This three-layer bellows cup (a lip and two bulges) is the part of a robot gripper that seals on a warm moulding and lifts it.

- Datum: the underside of the metal block on which the cup's top rests.
- The block's spigot points down from there: 9 mm across for 5 mm, then a square-backed bead 11.5 mm across and 1 mm long, tapering to a 7 mm nose at 9 mm. Air leaves through the nose.
- The cup goes on and off by hand, seals on the spigot, and stays on at 60 N.
- Hold 30 N at 60 kPa on a smooth face.
- Draw up at least 15 mm, with the air way open at the end.
- Accept faces tilted by 10°.
- Room: 45 mm across, 48 mm down.
- Contact at up to 150 °C.
- 40,000 a year, from one tool.

The hold sets the diameter. With 40 mm bulges, 23 mm waists and 1.2 mm walls, the mean bore is 29.1 mm, which gives 40 N at 60 kPa.

Silicone bears the heat. It also stretches enough to come off a one-piece core, whose 37.6 mm bulges must pass the 20.6 mm waists. The cup is therefore pressed in a split cavity round that core.

The lip thins to 0.8 mm at its edge to follow the work. Under the neck a rim stands 26 mm above the lip. Two folded waists stack to 8 mm, so the rim lands after 18 mm. Four notches, 3 mm wide, let air past it.

The 8 mm aperture is stretched by an eighth on the 9 mm shank, which makes the seal. Below it an 11 mm pocket grips the bead, and the step between them holds the cup on. The 60 N pull-off is to be tested. The neck is 20 mm across, with a shallow groove round it.

The part in CadQuery (millimetres):

```python
"""Bellows cup. The lip's edge is on z = 0; the block's underside, the brief's datum, is at z = 43."""

import math
import cadquery as cq

CUP_D = 40  # lip and both bulges
CUP_H = 43
WAIST_D = 23
BULGE_Z = (12, 26)
WAIST_Z = (5.5, 18)
BULGE_R = 2
WAIST_R = 0.8
LIP_R = 0.4
FOLD_WALL = 1.2
NECK_D = 20
ROOT_Z = 34.5  # where the shoulder's blend meets the neck
ROOT_R = 3
BEAD_R = 1.2  # the neck's top bead, and the edge under its groove
BEAD_PITCH = 4.4
GROOVE_D = 18
GROOVE_R = 0.9
APERTURE_D = 8  # mounting aperture
POCKET_D = 11  # grips the spigot's bead
ROOF_Z = 30.5  # underside of the neck
RIM_D = (18, 27)  # stop rim under the neck, inside and outside: its flat face lands on the upper waist's crest
RIM_Z = 26
RIM_ROOT_Z = 28.5  # where the rim blends into the shoulder's wall
NOTCHES = 4  # air ways through the rim
NOTCH_W = 3
NOTCH_H = 2.2
CUP_EDGE_R = 0.5
SHANK_L = 5


def blended(arcs):
    """Closed profile along a row of arcs (r, z, radius), joined by their tangents. A positive radius turns left; 0 is a plain corner."""
    spans = []
    for (r0, z0, a), (r1, z1, b) in zip(arcs, arcs[1:]):
        way = math.atan2(z1 - z0, r1 - r0) - math.asin((b - a) / math.hypot(r1 - r0, z1 - z0))
        out_r, out_z = math.sin(way), -math.cos(way)
        spans.append(((r0 + out_r * a, z0 + out_z * a), (r1 + out_r * b, z1 + out_z * b)))
    line = cq.Workplane("XZ").moveTo(*spans[0][0])
    for k, (_, end) in enumerate(spans):
        line = line.lineTo(*end)
        if arcs[k + 1][2]:
            line = line.tangentArcPoint(spans[k + 1][0], relative=False)
    return line.close()


def cup_folds():
    """Arcs of the waists and bulges, outside, from the bottom up."""
    folds = []
    for waist_z, bulge_z in zip(WAIST_Z, BULGE_Z):
        folds += [(WAIST_D / 2 + WAIST_R, waist_z, -WAIST_R), (CUP_D / 2 - BULGE_R, bulge_z, BULGE_R)]
    return folds


def cup_outside():
    """Arcs of the cup's skin, from the lip up to the top face."""
    lip = (CUP_D / 2 - LIP_R, LIP_R, LIP_R)
    root = (NECK_D / 2 + ROOT_R, ROOT_Z, -ROOT_R)
    bead_z = CUP_H - BEAD_R
    edge = (NECK_D / 2 - BEAD_R, bead_z - BEAD_PITCH, BEAD_R)
    groove = (GROOVE_D / 2 + GROOVE_R, bead_z - BEAD_PITCH / 2, -GROOVE_R)
    bead = (NECK_D / 2 - BEAD_R, bead_z, BEAD_R)
    return [lip, *cup_folds(), root, edge, groove, bead]


def cup_inside():
    """Arcs of the cup's hollow, from the top face down: stepped bore, stop rim, and folds of one even wall."""
    e, catch_z = CUP_EDGE_R, CUP_H - SHANK_L
    bore = [(APERTURE_D / 2 + e, CUP_H - e, e), (APERTURE_D / 2, catch_z, 0), (POCKET_D / 2, catch_z, 0), (POCKET_D / 2 + e, ROOF_Z + e, e)]
    inner, outer = RIM_D[0] / 2, RIM_D[1] / 2
    rim = [(inner - e, ROOF_Z - e, -e), (inner + e, RIM_Z + e, e), (outer - e, RIM_Z + e, e), (outer + e, RIM_ROOT_Z, -e)]
    return [*bore, *rim, *[(r, z, FOLD_WALL - radius) for r, z, radius in reversed(cup_folds())]]


top = (NECK_D / 4 + APERTURE_D / 4, CUP_H, 0)
cup = blended([top, *cup_inside(), *cup_outside(), top]).revolve(360, (0, 0, 0), (0, 1, 0))

notch = (
    cq.Workplane("XZ")
    .center(0, RIM_Z)
    .slot2D(2 * NOTCH_H, NOTCH_W, 90)
    .extrude(RIM_D[1] / 2 + CUP_EDGE_R)
)
for k in range(NOTCHES):
    cup = cup.cut(notch.rotate((0, 0, 0), (0, 0, 1), k * 360 / NOTCHES))

result = cup
```
